Two covers on a bait boat's deck are held by M4 screws from above. Each screw needs a thread below deck that lets no water follow it into the hull.

Heights from the lower face of the frame under the deck:
- Frame: 3 mm thick, hole 7.2 mm; aluminium at one cover, plastic at the other. The deck lies on top of it.
- Screw tips come down to about 1.3 mm below that face; formed walls vary, so allow 1 mm deeper.
- Clamping force: up to 600 N, from a firm hand.
- Fitted from below before the deck goes on, hard to reach afterwards.
- Opened often, in wet conditions.
- 2,550 a year.

A blind nut answers the leak: water that runs down the thread ends in a closed pocket. Brass doesn't seize on stainless screws or rust, and the nut is turned, drilled and tapped in one chucking.

A 7 mm spigot enters the frame's hole with 0.1 mm all round for glue. It is 2.8 mm long, so it ends 0.2 mm inside the frame. The screw therefore pulls the head up against the frame and clamps the whole stack, instead of pulling the nut against the deck and loading the glue.

The head is 10 mm across and 6.5 mm deep. Its ring on the frame has about 38 mm², so 600 N gives 16 MPa, which the plastic frame also bears. The thread is 6 mm deep: the screw uses about 4 mm and cannot bottom if a wall comes out thin. Below the drilled hole 2.2 mm of brass remains.

The model, in build123d:

```python
"""Hatch nut."""

from build123d import *

PLATE_T = 3
NUT_D, NUT_L, NUT_HEAD, NUT_THREAD, NUT_BORE = 7, PLATE_T - 0.2, (10, 6.5), 6, (3.3, 7.1)
BOTTOM = (Align.CENTER, Align.CENTER, Align.MIN)
TOP = (Align.CENTER, Align.CENTER, Align.MAX)
d = NUT_D
length = NUT_L
head = NUT_HEAD
size = 4
thread_l = NUT_THREAD
bore = NUT_BORE

with BuildPart() as nut:
    Cylinder(head[0] / 2, head[1], align=TOP)
    Cylinder(d / 2, length, align=BOTTOM)
    chamfer(nut.edges().sort_by(Axis.Z)[-1], 0.3)
    with Locations((0, 0, length)):
        Hole(bore[0] / 2, bore[1])
        Hole(size / 2, thread_l)

result = nut.part
```
